- Swings a drone's landing leg up and down through a link, and holds it down in a landing.
- Datum: the crank's axis; z = 0 on the flange of its bush, positive into the bush.
- Bush: 16 mm bore, 17 mm long, fixed. Behind it there is room up to the servo's case at z 19.9, and out to 12 mm from the axis.
- Link: a bush of 10 mm bore and 7 mm length, 15 mm off the axis. It starts at z −5.7; the space from there to 0 is free.
- Servo shaft: 7 mm hexagon from z 9.5 to 19.5, perhaps slightly off line. 2 N m at most, and it must carry no side load.
- Stop: with the leg down, a 6 mm steel post stands 14 mm along the crank arm and 16 mm to its side, counter-clockwise as seen from the servo.
- Load with the leg down: the link pushes with 0.5 kN standing and 4.7 kN in a hard landing, on a line 1.5 mm from the axis, toward the stop.
- Travel 144°, in 3 to 4 s. 20 a year.

With 4.7 kN on it, a pressed-in pin could work loose, so pin, web and journal are one piece of 7075. The journal is turned, the web and the offset pin are milled, and the hexagon is broached.

The web is 5.5 mm thick, which leaves 0.2 mm in the free space. The 9.95 mm pin bends with 4700 × 3.6 = 16.9 N m, or 175 MPa. The journal, 15.96 mm outside and relieved to 9 mm inside, sees 43 N m and about 120 MPa. The web between them is bent across its thickness by 4700 × 6.35 = 30 N m. It is 24 mm wide there, so with the push itself it sees about 280 MPa, and more near the pin. That is the highest of the three; 7075-T6 yields near 500 MPa. The sharp corners where pin and journal meet the web, and the bore's mouth, are worse and need a test.

The web's straight flank lies 13 mm off the centre line, just where the post touches. The post takes 4700 × 1.5 / 14 = 0.5 kN.

The hexagon is 7.1 mm, so the servo's shaft floats and gives torque only. A circlip behind the bush holds the crank in. Anodising protects the running faces.

The model, in build123d:

```python
"""Crank. Pin and journal are one with the web. A circlip keeps it in its bush, and the servo's shaft gives it nothing but torque.

Here z = 0 is the web's face toward the link, 5.6 mm short of the bush's flange; x runs along the arm, and y toward the stop.
"""

import math
from build123d import *

FRAME_HALF = 40
FRAME_T = 4
SOCKET_W = 26
CRANK = 15
LINK_T = 6
LINK_EYE = 8.5
LINK_PIN = 10
PIN_PLAY = 0.05
CRANK_T = 5.5
CRANK_L = 25
CRANK_HUB = 13
STOP_ARM = 14
JOURNAL_D = 16
JOURNAL_PLAY = 0.04
LINER_T = 1
CIRCLIP_GROOVE, CIRCLIP_SLOT, CIRCLIP_T = 15.2, 1.1, 1  # DIN 471, 16 x 1
CRANK_SOCKET, RELIEF_D, RELIEF_L = 7.1, 9, 11  # a hexagon in which the servo's shaft floats
LINK_Z = SOCKET_W / 2 + LINER_T + 0.3
CRANK_Z = LINK_Z + LINK_T + LINER_T + 0.1
CIRCLIP_Z = FRAME_HALF + FRAME_T + 0.1 - CRANK_Z
BOTTOM = (Align.CENTER, Align.CENTER, Align.MIN)
TOP = (Align.CENTER, Align.CENTER, Align.MAX)


def turned(x, y, angle):
    c, s = math.cos(math.radians(angle)), math.sin(math.radians(angle))
    return x * c - y * s, x * s + y * c


def polar(r, angle, centre=(0, 0)):
    x, y = turned(r, 0, angle)
    return centre[0] + x, centre[1] + y


def outline(*corners):
    """The face inside a taut band round circles (x, y, r), counter-clockwise; r = 0 is a corner, a negative r a hollow."""
    pairs = list(zip(corners, corners[1:] + corners[:1]))
    normals = [math.degrees(math.atan2(b[1] - a[1], b[0] - a[0]) - math.acos((a[2] - b[2]) / math.dist(a[:2], b[:2]))) for a, b in pairs]
    with BuildSketch() as sketch:
        with BuildLine():
            for k, (a, b) in enumerate(pairs):
                arrive, leave = normals[k - 1], normals[k]
                if a[2]:
                    sweep = (leave - arrive) % 360 if a[2] > 0 else -((arrive - leave) % 360)
                    ThreePointArc(*[polar(a[2], arrive + sweep * f, a) for f in (0, 0.5, 1)])
                Line(polar(a[2], leave, a), polar(b[2], leave, b))
        make_face()
    return sketch.sketch


def crank_plan():
    """Its flank lies on the stop post when the leg is down"""
    return outline((0, 0, CRANK_HUB), (CRANK, 0, LINK_EYE), (STOP_ARM + 2, CRANK_HUB - 3, 3))


with BuildPart() as crank:
    extrude(crank_plan(), amount=CRANK_T)
    Cylinder((JOURNAL_D - JOURNAL_PLAY) / 2, CRANK_L, align=BOTTOM)
    with Locations((CRANK, 0)):
        Cylinder((LINK_PIN - PIN_PLAY) / 2, LINK_T + LINER_T, align=TOP)
    ends = crank.edges().group_by(Axis.Z)
    chamfer(ends[0] + ends[-1], 0.3)
    with BuildSketch(Plane.XY.offset(CIRCLIP_Z + CIRCLIP_T / 2)):
        Circle(JOURNAL_D)
        Circle(CIRCLIP_GROOVE / 2, mode=Mode.SUBTRACT)
    extrude(amount=CIRCLIP_SLOT / 2, both=True, mode=Mode.SUBTRACT)
    Cylinder(RELIEF_D / 2, RELIEF_L, align=BOTTOM, mode=Mode.SUBTRACT)
    with BuildSketch():
        RegularPolygon(CRANK_SOCKET / 2, 6, major_radius=False)
    extrude(amount=CRANK_L, mode=Mode.SUBTRACT)

result = crank.part
```
